- Joins the fixed contacts of a 145 kV SF6 interrupter to the tube that holds them from above, and lets the arc's exhaust through. All parts share one upright axis.
- Above: the support tube's flange, 194 mm across, with a 130 mm centring bore. The tube is 124 mm inside. Six 9 mm holes on a 168 mm circle.
- Below: a ring of contact fingers, bore 122 mm, its collar 150 mm across. Round it stands a shield of 194 mm with six M8 threads on the same 168 mm circle; it presses the collar upward.
- In the middle: the arcing pin, with a 28 mm collar below, an M16 thread, and a nut on a 39 mm washer above.
- Current: 3150 A steadily from fingers to support; 40 kA through the pin for less than 60 ms.
- Hot gas comes up from a 22 mm nozzle throat.
- 900 are needed each year.

Three things meet here: steady current, arc current and hot exhaust. A disc turned from 6061-T6 bar serves all three, with silvered faces for the joints.

The steady current crosses the disc from the fingers' collar straight into the support's flange. Spigots 3 mm high on both sides centre fingers and support with 0.14 mm of play, and the 16.1 mm hole centres the pin between them.

Eight 25 mm vents on an 86 mm circle open inside the support's bore and clear the nut's washer by 11 mm. Their 3930 mm² is ten times the throat's 380 mm², so they hardly hold back the exhaust.

The arc current must pass between the vents. The webs are 7.9 mm wide and, with both spigots, 21 mm thick. Eight of them give 1330 mm², so 40 kA makes 30 A/mm² for some tens of milliseconds.

The rim is 194 mm across, flush with shield and flange, so no edge stands out into the electric field.

CAD program (FreeCAD, mm):

```python
"""Contact bridge."""

from math import cos, radians, sin

import FreeCAD as App
import Part
from FreeCAD import Vector

CLEAR = {4: 4.5, 5: 5.5, 6: 6.6, 8: 9, 10: 11, 12: 13.5, 16: 17.5, 20: 22, 24: 26}  # clearance holes
PILOT = 3
SILVERED_PLAY = 0.14
FLANGE_BOLTS = 6
UPPER_PILOT = 130
ARC_THREAD = 16
CROWN_BORE = 122
SHIELD_D = 194
CROWN_PCD = 168
BRIDGE_T = 15
BRIDGE_VENT = 25
BRIDGE_VENT_PCD = 86


def polar(radius, angle):
    return radius * cos(radians(angle)), radius * sin(radians(angle))


def bolt_circle(pcd, count=FLANGE_BOLTS):
    return [polar(pcd / 2, k * 360 / count) for k in range(count)]


def rounds(d, z0, z1, places=((0, 0),)):
    """Round bosses between two heights."""
    return [Part.makeCylinder(d / 2, z1 - z0, Vector(x, y, z0)) for x, y in places]


BRIDGE_VENTS = bolt_circle(BRIDGE_VENT_PCD, 8)

lower, upper, top = (CROWN_BORE - SILVERED_PLAY) / 2, (UPPER_PILOT - SILVERED_PLAY) / 2, BRIDGE_T + PILOT

part = Part.makeCylinder(SHIELD_D / 2, BRIDGE_T)
part = part.multiFuse(rounds(2 * lower, -PILOT, 0) + rounds(2 * upper, BRIDGE_T, top)).removeSplitter()

# outer rims of the plate and of both pilots
rims = [
    e for e in part.Edges
    if isinstance(e.Curve, Part.Circle)
    and (abs(e.Curve.Radius - SHIELD_D / 2) < 1e-4
         or min(abs(e.Curve.Center.z + PILOT), abs(e.Curve.Center.z - top)) < 1e-4)
]
part = part.makeChamfer(0.5, rims)

holes = rounds(ARC_THREAD + 0.1, -PILOT, top)
holes += rounds(BRIDGE_VENT, -PILOT, top, BRIDGE_VENTS)  # exhaust
holes += rounds(CLEAR[8], 0, BRIDGE_T, bolt_circle(CROWN_PCD))

result = part.cut(holes).removeSplitter()
Part.show(result)
```
